The turning neck of a desk robot hangs in the roof of the cube below it. This piece carries the neck's bearing housing and covers the opening through which the drive goes in.

Datum: neck axis, on the cube's roof (z = 0).

- Roof opening 49 × 52 mm; M2 threads at (±23, ±23), in lugs that fill its corners.
- Housing below, 37 mm across, hung by three M2 screws 15.8 mm out, at 30°, 150° and 270°.
- The upper bearing, 27 mm outside, lies flush with the housing's top and must not rise.
- The neck's shoulder, 22 mm across, turns through the middle.
- A 2 mm stop pin stands up at (0, 15.8).
- The neck's skirt, 38 mm across, turns 1.6 mm above the roof; inside 36.4 mm it is hollow up to 3.2 mm.
- A visitor's press gives 0.4 N·m, in any direction.
- 150 a year.

The skirt sets the thickness. It turns 1.6 mm above the roof, so a 1.2 mm plate leaves 0.4 mm. The housing screws' heads, 1.6 mm high, then end 0.4 mm under the skirt's hollow.

The 25 mm hole does two jobs. It lies 1 mm over the bearing's outer ring and holds it down, and it clears the turning shoulder by 1.5 mm.

The plate is 56 mm square, so it laps the opening by 3.5 and 2 mm a side and reaches the corner threads. The weakest section runs through the large hole, the pin's hole and one screw hole, where 26.4 mm is left. The full 0.4 N·m there gives 6 × 405 / (26.4 × 1.2²) = 64 MPa, even without help from the housing. The 5052-H32 sheet yields near 190 MPa.

All holes are plain and come from one laser cut, so their positions agree. The visible face is anodised dark.

The part in build123d (millimetres):

```python
"""Top plate."""

import math
from build123d import *

CUT = Mode.SUBTRACT
M2_CLEAR = 2.3
PLATE_W, PLATE_T, PLATE_SCREW, PLATE_HOLE = 56, 1.2, 23, 25
HOUSING_BOLT_R = 15.8
HOUSING_BOLTS = (30, 150, 270)


def polar(r, angle, about=(0, 0)):
    return about[0] + r * math.cos(math.radians(angle)), about[1] + r * math.sin(math.radians(angle))


def corners(dx, dy, about=(0, 0)):
    return [(about[0] + s * dx, about[1] + t * dy) for s in (-1, 1) for t in (-1, 1)]


PLATE_SCREWS = corners(PLATE_SCREW, PLATE_SCREW)
HOUSING_HOLES = [polar(HOUSING_BOLT_R, a) for a in HOUSING_BOLTS]
STOP_PIN_AT = (0, HOUSING_BOLT_R)

with BuildPart() as plate:
    with BuildSketch():
        RectangleRounded(PLATE_W, PLATE_W, 1.5)
        Circle(PLATE_HOLE / 2, mode=CUT)
        with Locations(*PLATE_SCREWS, *HOUSING_HOLES, STOP_PIN_AT):
            Circle(M2_CLEAR / 2, mode=CUT)
    extrude(amount=PLATE_T)

result = plate.part
```
